The vertical axis of a large robot is driven through a spur stage ahead of a hollow reducer. This is the large wheel of that stage; cables pass through its middle.

- Datum z = 0: the upper face of the reducer's input flange, 212 mm in diameter. It has a centring rim 104 mm in diameter and 4 mm high, and six M8 threads on a 192 mm circle.
- Pinion: module 2.5, 17 teeth, 20°, from z = -2 to 24 mm, its axis 167.5 mm away.
- A steadying ball bearing, bore 110 mm and 16 mm wide, sits from z = 30 to 46 mm.
- A fixed tube 90 mm in diameter runs through on the axis.
- The housing leaves 318 mm in diameter up to z = 28 mm. Above that, a ring-shaped room from 168 to 210 mm in diameter goes on up to z = 38 mm, for the heads of the M8 screws.
- Torque: 131 N m rated, 328 N m peak, at up to 765 rpm, in oil.
- 400 a year; quiet running matters.

Centre distance and pinion fix the wheel: 2 × 167.5 / 2.5 - 17 = 117 teeth, 297.5 mm over the tips. The teeth are 22 mm wide, a little less than the pinion's 26, so small height errors don't narrow the contact. Peak tooth force is 328 / 0.146 = 2.2 kN.

A wheel this wide and thin would warp in a quench. I buy 42CrMo4 already tempered, turn it, grind the seats and hob the teeth last, so that no quench moves them.

Gear and bearing hub are one piece, so teeth and seat share one axis. The hub is 118 mm in diameter up to z = 30, as the bearing's shoulder, then 110 mm with a slight press. It lies far inside the tooth roots, so the hob runs out freely.

The bore is 96 mm, 3 mm clear of the tube all round, and opens to 104 mm for the centring rim. Six 9 mm holes take the M8 screws, whose friction carries the torque.

The model, in CadQuery:

```python
"""Centre gear. Its lower face, the brief's z = 0, lies at z = 390 here."""

import math
import cadquery as cq

CLEARANCE = 9  # M8
SNUG = 0.012
BACKLASH = 0.07  # off the thickness of each tooth
CHAMFER = 0.5

CABLE_TUBE = 90
MODULE, COUNT, Z0, Z1 = 2.5, 117, 390, 412
RADIUS = MODULE * COUNT / 2
TIP = RADIUS + MODULE
GEAR_BEARING_Z = 420
TOP = GEAR_BEARING_Z + 16
SLEEVE_BORE = CABLE_TUBE + 6


def polar(radius, angle):
    return radius * math.cos(math.radians(angle)), radius * math.sin(math.radians(angle))


def turned(profile):
    """The solid of a closed (radius, height) profile about z."""
    return cq.Workplane("XZ").polyline(profile).close().revolve(360, (0, 0, 0), (0, 1, 0))


def toothed():
    """The toothed disc, with a tooth on +x. Involute spur teeth, 20 degrees."""
    base, root = RADIUS * math.cos(math.radians(20)), RADIUS - 1.25 * MODULE

    def roll(r):
        return math.degrees(math.tan(math.acos(base / r)) - math.acos(base / r))

    def half(r):
        return math.degrees((math.pi * MODULE - 2 * BACKLASH) / 4 / RADIUS) + roll(RADIUS) - roll(r)

    low = max(base + 0.01, RADIUS - 0.85 * MODULE)
    flank = [
        (root, min(half(low) + math.degrees(0.36 * MODULE / root), 178 / COUNT)),
        (root + 0.13 * MODULE, half(low) + math.degrees(0.12 * MODULE / root)),
        *[(r, half(r)) for r in (low, RADIUS, TIP)],
    ]

    profile = cq.Workplane("XY", origin=(0, 0, Z0))
    for k in range(COUNT):
        middle = 360 * k / COUNT
        rise = [polar(r, middle - a) for r, a in flank]
        fall = [polar(r, middle + a) for r, a in flank]
        profile = profile.lineTo(*rise[0]) if k else profile.moveTo(*rise[0])
        profile = (
            profile.threePointArc(rise[1], rise[2])
            .threePointArc(rise[3], rise[4])
            .threePointArc(polar(TIP, middle), fall[4])
            .threePointArc(fall[3], fall[2])
            .threePointArc(fall[1], fall[0])
        )
    return profile.close().extrude(Z1 - Z0)


# chamfer on the lower ends of the tooth tips
tip_chamfer = turned([(TIP - CHAMFER - 1, Z0 - 1), (TIP + 1, Z0 - 1), (TIP + 1, Z0 + CHAMFER + 1)])

shoulder = 118 / 2
seat = (110 + SNUG) / 2
hub = turned([
    (0, Z1),
    (shoulder, Z1),
    (shoulder, GEAR_BEARING_Z),
    (seat, GEAR_BEARING_Z),
    (seat, TOP - CHAMFER),
    (seat - CHAMFER, TOP),
    (0, TOP),
])

recess = 104 / 2
bore = turned([
    (0, Z0),
    (recess + CHAMFER, Z0),
    (recess, Z0 + CHAMFER),
    (recess, Z0 + 5),
    (SLEEVE_BORE / 2, Z0 + 5),
    (SLEEVE_BORE / 2, TOP - CHAMFER),
    (SLEEVE_BORE / 2 + CHAMFER, TOP),
    (0, TOP),
])

screw_holes = (
    cq.Workplane("XY", origin=(0, 0, Z0))
    .polarArray(96, 0, 360, 6)
    .circle(CLEARANCE / 2)
    .extrude(Z1 - Z0)
)

result = toothed().cut(tip_chamfer).union(hub).cut(bore).cut(screw_holes)
```
